A pipetting head slides along a deck between three stations 143 mm apart, and one hand must find each of them by feel. This part gives the sprung ball something to drop into. Each station should be held within 0.3 mm.

The part lies in a pocket milled in the aluminium deck: 320.6 x 10.6 mm, 2.8 mm deep, with 3 mm corner radii. Measured from the pocket's middle, there are M3 threads on the centreline at 153 mm to each side.

The ball is 4.5 mm in diameter and is pressed down with 15 to 30 N. It runs along the centreline to 143.5 mm each side of the middle and can drop at most 0.8 mm below the deck's face. The plunger's body passes 0.7 mm above that face, and the slide's foot 2 mm above it.

Spilt water and 70% ethanol reach the part. We build 200 a year.

A hard ball running on the aluminium deck would plough a track, so a steel strip covers its whole path. It is 420 stainless, hardened to 50 HRC, ground flat and blackened. At 320 x 10 x 2.8 mm it lies flush in its pocket with 0.3 mm of play all round. Its corners have a 3 mm radius, since square ones would foul the pocket's.

The notches are plain 3 mm holes at the middle and 143 mm to each side, drilled in a jig. The ball rests on the rim, so no depth has to be held. It sinks 0.57 mm. In a 3.5 mm hole it would need 0.84 mm, more than its 0.8 mm reach, and would sit loose.

The rim meets the ball 42° from its lowest point. Pushing out of a notch therefore takes about 0.9 times the spring force, 13 to 27 N before friction.

Two countersunk M3 screws hold the strip, because a cap head, 3 mm high, would catch the foot passing 2 mm above.

The model, in CadQuery:

```python
"""Detent strip."""

import cadquery as cq

CLEAR = {2: 2.4, 2.5: 2.9, 3: 3.4, 4: 4.5, 5: 5.5}
CONE = 2.24  # a countersunk head over its thread
SIDES = (-1, 1)


def pairs(x, *ys):
    """Places to the left and right of the middle."""
    return [(s * x, y) for y in ys for s in SIDES]


def row(pitch, count, middle=0):
    return [middle + pitch * (k - (count - 1) / 2) for k in range(count)]


STATION = 143
SEAT_R = 3
STRIP_L = 320
STRIP_W = 10
STRIP_T = 2.8
STRIP_SCREW_X = 153
NOTCH_D = 3
NOTCHES = [(x, 0) for x in row(STATION, 3)]

strip = (
    cq.Workplane("XY")
    .box(STRIP_L, STRIP_W, STRIP_T, centered=(True, True, False))
    .edges("|Z")
    .fillet(SEAT_R)
    .faces(">Z")
    .workplane(origin=(0, 0, 0))
    .pushPoints(NOTCHES)
    .hole(NOTCH_D)
    .faces(">Z")
    .workplane(origin=(0, 0, 0))
    .pushPoints(pairs(STRIP_SCREW_X, 0))
    .cskHole(CLEAR[3], CONE * 3, 90)
)

result = strip
```
